The link between shoulder and elbow of a 1 kg robot arm. Datum: shoulder axis and the shoulder reducer's output face; x backward, y toward the elbow, mm.
- Shoulder output: spigot 14 x 3, eight M6 on a 32 circle.
- Elbow reducer at (0, 240), seated on the datum face: flange 93, body 72 across that passes through the link; ten M5 on an 82 circle.
- Shoulder buffers: M4 studs in both edges at y 55, height 5.5; the edges there are 30 from the centreline.
- On the far face, 24 from the datum: an elbow stop block with M5 at (±23, 80), and a stop post 16 across at (38.5, 150), with a 10 mm spigot and an M6 screw. The post takes 770 N, about 26 above that face.
- Both joints are set to zero with 4 mm pins.
- Cables are clipped along the far face.
- Torque 70 N m peak; low mass matters. 300 a year.

Both reducers seat on the same face, so one clamping mills both seats and keeps the two axes parallel. The material is 6061-T6 plate, 24 mm thick. The M6 heads sink 8 mm, which leaves 16 mm of grip.

The shank is 60 mm wide and the elbow's head is 93 mm, like the flange. The back edge slopes out at 17° from 30 to 46.5 mm, which runs into the head and puts metal under the stop post.

A pocket 15 mm deep saves mass and leaves a 9 mm floor and walls of 12.5 mm, or 11.3 mm at the front where the neck curves in below the elbow. The walls are where the block's and post's threads go. Through the block's holes, the weakest section, 70 N m gives 70,000 / 8,400 = 8 MPa, so strength is no concern. The pocket's end corners have an 8 mm radius for a stout cutter.

The floor stays whole on the far side, which gives the cable clips a flat face.

CAD program (FreeCAD, mm):

```python
"""Lower arm."""

import math

import FreeCAD as App
import Part
from FreeCAD import Vector

ARM_L = 240
PITCH = {2.5: 0.45, 3: 0.5, 4: 0.7, 5: 0.8, 6: 1}
CLEAR = {2.5: 2.9, 3: 3.4, 4: 4.5, 5: 5.5, 6: 6.6, 8: 9}
COUNTERBORE = {2.5: 5, 3: 6, 4: 8, 5: 9.5, 6: 10.5}
EDGE, LEAD_IN, PIN_LEAD = 0.5, 0.5, 0.3  # chamfers of outlines, seats and pin holes
HOMING = 4
REAM_STOCK, REAM_ROOM = 0.2, 0.6
THREAD = {"reducer": 15, "clip": 7, "buffer": 8.5, "block": 13.5, "post": 14.5}


def polar(r, angle):
    return r * math.cos(math.radians(angle)), r * math.sin(math.radians(angle))


def circle_of(d, n, start=0):
    return [polar(d / 2, start + 360 * k / n) for k in range(n)]


CENTRE = [(0, 0)]
SHOULDER_HOMING = polar(49.5, 120)
FLANGE_D, SEAT_D = 93, 72
SCREW, SCREWS = 6, circle_of(32, 8, 22.5)
SPIGOT_D = 14
REDUCER_PCD = 82
REDUCER_SCREWS = [polar(REDUCER_PCD / 2, side + a) for side in (0, 180) for a in (-22.5, 22.5, 67.5, 90, 112.5)]
ARM_T, ARM_W, CRANK_ANGLE, CRANK_AT, CRANK_R, NECK_ANGLE, NECK_R = 24, 60, 17, 95, 30, 40, 40
ARM_WALL, ARM_POCKET_DEEP, ARM_POCKET, ARM_POCKET_R = 12.5, 15, (42, 181), 8
HUB_GRIP = 16
BUFFER_AT = 55
BUFFER_Z = 5.5
BLOCK_AT = 80
BLOCK_SCREW = 23
STOP_POST = (38.5, 150)
STOP_SPIGOT_D = 10
STOP_SPIGOT_DEEP = 4.5
ELBOW_HOMING = polar(REDUCER_PCD / 2, 101.25)  # from the elbow, between two reducer screws
ARM_CLIPS, FLOOR_CLIP = [(27.5, 108), (10.5, 190)], (-9.5, 104)

# directions in which holes are drilled
UP, DOWN = Vector(0, 0, 1), Vector(0, 0, -1)


def places(z, spots):
    return [Vector(x, y, z) for x, y in spots]


def drilled(part, way, spots, d, depth):
    return part.cut([Part.makeCylinder(d / 2, depth, spot, way) for spot in spots])


def countersunk(part, way, spots, d, size):
    return part.cut([Part.makeCone(d / 2 + size, d / 2, size, spot, way) for spot in spots])


def tap_drill(m):
    return round((m - PITCH[m]) * 20) / 20


def tap_room(m):
    return 2 * PITCH[m]


def tapped(part, way, spots, m, depth, drill=None):
    part = drilled(part, way, spots, m, depth)
    return drilled(part, way, spots, tap_drill(m), drill or depth + tap_room(m))


def reamed(part, way, spots, d, depth):
    part = drilled(part, way, spots, d, depth)
    part = drilled(part, way, spots, d - REAM_STOCK, depth + REAM_ROOM)
    return countersunk(part, way, spots, d, PIN_LEAD)


def counterbored(part, way, spots, m, thick, grip):
    part = drilled(part, way, spots, CLEAR[m], thick)
    return drilled(part, way, spots, COUNTERBORE[m], thick - grip)


def break_edges(part):
    return part.makeChamfer(EDGE, [e for e in part.Edges if e.BoundBox.ZLength < 0.01])


def corners_at(part, *spots):
    """The upright edges at the given (x, y) spots."""
    upright = [e for e in part.Edges if e.BoundBox.ZLength > 1]
    return [min(upright, key=lambda e: math.dist((e.CenterOfMass.x, e.CenterOfMass.y), spot)) for spot in spots]


def reducer_seat(part, centre, thick):
    seat = places(0, [centre])
    part = drilled(part, UP, seat, SEAT_D, thick)
    part = countersunk(part, UP, seat, SEAT_D, LEAD_IN)
    screws = places(0, [(centre[0] + x, centre[1] + y) for x, y in REDUCER_SCREWS])
    return tapped(part, UP, screws, 5, THREAD["reducer"])


SLOPE = math.tan(math.radians(CRANK_ANGLE))


def crank_line(offset):
    """Two corners of the line that runs `offset` in front of the arm's back edge."""
    head, shift = FLANGE_D / 2, offset * math.tan(math.radians(CRANK_ANGLE / 2))
    return [(ARM_W / 2 - offset, CRANK_AT + shift), (head - offset, CRANK_AT + (head - ARM_W / 2) / SLOPE + shift)]


def lower_arm_blank():
    head, back, knee = FLANGE_D / 2, crank_line(0), crank_line(ARM_W)[0]
    tx, ty = polar(head, 180 + NECK_ANGLE)
    lean = math.tan(math.radians(NECK_ANGLE))
    down = (knee[0] + SLOPE * (ARM_L + ty - knee[1]) - tx) / (lean + SLOPE)
    neck = (tx + lean * down, ARM_L + ty - down)
    back_edge = Part.makePolygon(places(0, [(ARM_W / 2, 0), *back, (head, ARM_L)]))
    elbow = Part.Arc(*places(0, [(head, ARM_L), (0, ARM_L + head), (tx, ARM_L + ty)])).toShape()
    front_edge = Part.makePolygon(places(0, [(tx, ARM_L + ty), neck, knee, (-ARM_W / 2, 0)]))
    shoulder = Part.Arc(*places(0, [(-ARM_W / 2, 0), (0, -ARM_W / 2), (ARM_W / 2, 0)])).toShape()
    outline = Part.Wire([*back_edge.Edges, elbow, *front_edge.Edges, shoulder])
    blank = Part.Face(outline).extrude(Vector(0, 0, ARM_T))
    blank = blank.makeFillet(CRANK_R, corners_at(blank, *back, knee))
    return blank.makeFillet(NECK_R, corners_at(blank, neck))


def lower_arm_pocket():
    back, front, (low, high) = crank_line(ARM_WALL), crank_line(ARM_W - ARM_WALL), ARM_POCKET
    ends = [(front[0][0], low), (back[0][0], low), (back[1][0], high), (front[1][0], high)]
    outline = Part.makePolygon(places(0, [ends[0], ends[1], *back, ends[2], ends[3], *front[::-1], ends[0]]))
    pocket = Part.Face(outline).extrude(Vector(0, 0, ARM_POCKET_DEEP))
    pocket = pocket.makeFillet(CRANK_R - ARM_WALL, corners_at(pocket, *back, *front))
    return pocket.makeFillet(ARM_POCKET_R, corners_at(pocket, *ends))


def output_seat(part, seat, thick, grip):
    """Pilot bore and screw holes for a reducer's output face, which lies at z = seat."""
    part = drilled(part, UP, places(seat, CENTRE), SPIGOT_D, thick)
    part = countersunk(part, UP, places(seat, CENTRE), SPIGOT_D, LEAD_IN)
    return counterbored(part, DOWN, places(seat + thick, SCREWS), SCREW, thick, grip)


BLOCK_TAPS = [(side * BLOCK_SCREW, BLOCK_AT) for side in (-1, 1)]
ARM_HOMING = (ELBOW_HOMING[0], ARM_L + ELBOW_HOMING[1])
BUFFER_TAPS = {side: [Vector(side * ARM_W / 2, BUFFER_AT, BUFFER_Z)] for side in (-1, 1)}

arm = break_edges(lower_arm_blank())
arm = arm.cut(lower_arm_pocket())
arm = output_seat(arm, 0, ARM_T, HUB_GRIP)
arm = reducer_seat(arm, (0, ARM_L), ARM_T)
arm = reamed(arm, UP, places(0, [SHOULDER_HOMING]), HOMING, ARM_POCKET_DEEP)
arm = tapped(arm, DOWN, places(ARM_T, BLOCK_TAPS), 5, THREAD["block"], ARM_T)
arm = reamed(arm, DOWN, places(ARM_T, [ARM_HOMING]), HOMING, ARM_POCKET_DEEP)
arm = tapped(arm, DOWN, places(ARM_T, [STOP_POST]), 6, THREAD["post"])
arm = drilled(arm, DOWN, places(ARM_T, [STOP_POST]), STOP_SPIGOT_D, STOP_SPIGOT_DEEP)
arm = countersunk(arm, DOWN, places(ARM_T, [STOP_POST]), STOP_SPIGOT_D, PIN_LEAD)
arm = tapped(arm, DOWN, places(ARM_T, ARM_CLIPS), 4, THREAD["clip"])
arm = tapped(arm, DOWN, places(ARM_T, [FLOOR_CLIP]), 4, ARM_T - ARM_POCKET_DEEP)
for side, spots in BUFFER_TAPS.items():
    arm = tapped(arm, Vector(-side, 0, 0), spots, 4, THREAD["buffer"])

result = arm.removeSplitter()
Part.show(result)
```
